Three nested coil springs push on this disc, and a rod pulls it through a can. Together the springs reach 30 kN, about 14 kN of it from the largest. Measure everything backward from the rod's shoulder, which bears on the disc's front.

- Rod: Ø40 up to the shoulder, then Ø30 for 64 mm, the last 34 mm threaded M30×2, with a nut 46 mm across flats and 24 mm high.
- Spring ends: the large one (Ø254 outside, Ø206 inside) rests at 48 mm, the middle one (Ø196, Ø158) at 42 mm, the small one (Ø148, Ø116) at 36 mm. Each must stay centred.
- Can: its narrowest bore is Ø259. At the back of the stroke its floor is 63 mm behind the shoulder at the disc's rim, and deeper toward the middle.

The stroke is about 265 mm, dry, several times a minute. Quantity: 200 a year.

Everything about this part is round, so it is turned from a sawn C45 blank in plain steps.

The front is a staircase. Spigots of Ø204, Ø156 and Ø114, each 6 mm high, centre the three springs with 1 mm of play all round, and each step is the seat of the next spring.

The outside is Ø252, which passes the can's bore without touching. The outer rim is 12 mm thick. The large spring loads it 13 mm outside the first step, which bends it there with about 12 MPa. Beside the small spring's spigot all three springs bend a 24 mm section, with about 33 MPa.

The hub is 36 mm long on a 30.1 mm bore. Behind it a Ø80 recess takes the nut, whose back ends flush with the rim at 60 mm, 3 mm clear of the can's floor. Under 30 kN the nut presses the hub with 30,000 / 853 = 35 MPa, which plain C45 carries unhardened.

CAD program (CadQuery, mm):

```python
"""Piston. z = 0 is the large spring's seat, and z rises toward the front: the rod's shoulder bears at z = 48."""

from math import hypot
import cadquery as cq

LEAD = 1  # lead-in of seats and spigots
PISTON_R = 126
PISTON_RIM = 12
PISTON_HUB, PISTON_HUB_R, PISTON_THICK, NUT_ROOM_R = 48, 52, 36, 40
SPRINGS = {"Outer spring": (254, 24, 10, 840), "Middle spring": (196, 19, 12.75, 840), "Inner spring": (148, 16, 15, 685)}
SPRING_STEP, SPRING_PLAY = 6, 1  # each is centred on a step at both ends, and the next stands on that step


def chamfered(profile):
    """A profile (r, z) in which a third size cuts that corner off."""
    points = []
    for before, corner, after in zip(profile[-1:] + profile[:-1], profile, profile[1:] + profile[:1]):
        if len(corner) == 2:
            points.append(corner)
            continue
        for other in (before, after):
            share = corner[2] / hypot(other[0] - corner[0], other[1] - corner[1])
            points.append((corner[0] + (other[0] - corner[0]) * share, corner[1] + (other[1] - corner[1]) * share))
    return points


SPRING_PILOTS = [outside / 2 - wire - SPRING_PLAY for outside, wire, *_ in SPRINGS.values()]
SPRING_SEAT = {name: k * SPRING_STEP for k, name in enumerate(SPRINGS)}
SPRING_STEPS = [corner for r, z in zip(SPRING_PILOTS, SPRING_SEAT.values()) for corner in ((r, z), (r, z + SPRING_STEP, LEAD))]
ROD_NUT = (30, 2, 46, 24)
PISTON_BORE_R, NUT_AT = (ROD_NUT[0] + 0.1) / 2, PISTON_HUB - PISTON_THICK
PISTON_PROFILE = [
    (PISTON_BORE_R, NUT_AT, LEAD),
    (NUT_ROOM_R, NUT_AT),
    (NUT_ROOM_R, -PISTON_RIM, LEAD),
    (PISTON_R, -PISTON_RIM, LEAD),
    (PISTON_R, 0, LEAD),
    *SPRING_STEPS,
    (PISTON_HUB_R, SPRING_STEPS[-1][1]),
    (PISTON_HUB_R, PISTON_HUB, 4),
    (PISTON_BORE_R, PISTON_HUB, LEAD),
]

result = cq.Workplane("XZ").polyline(chamfered(PISTON_PROFILE)).close().revolve(360, (0, 0), (0, 1))
```
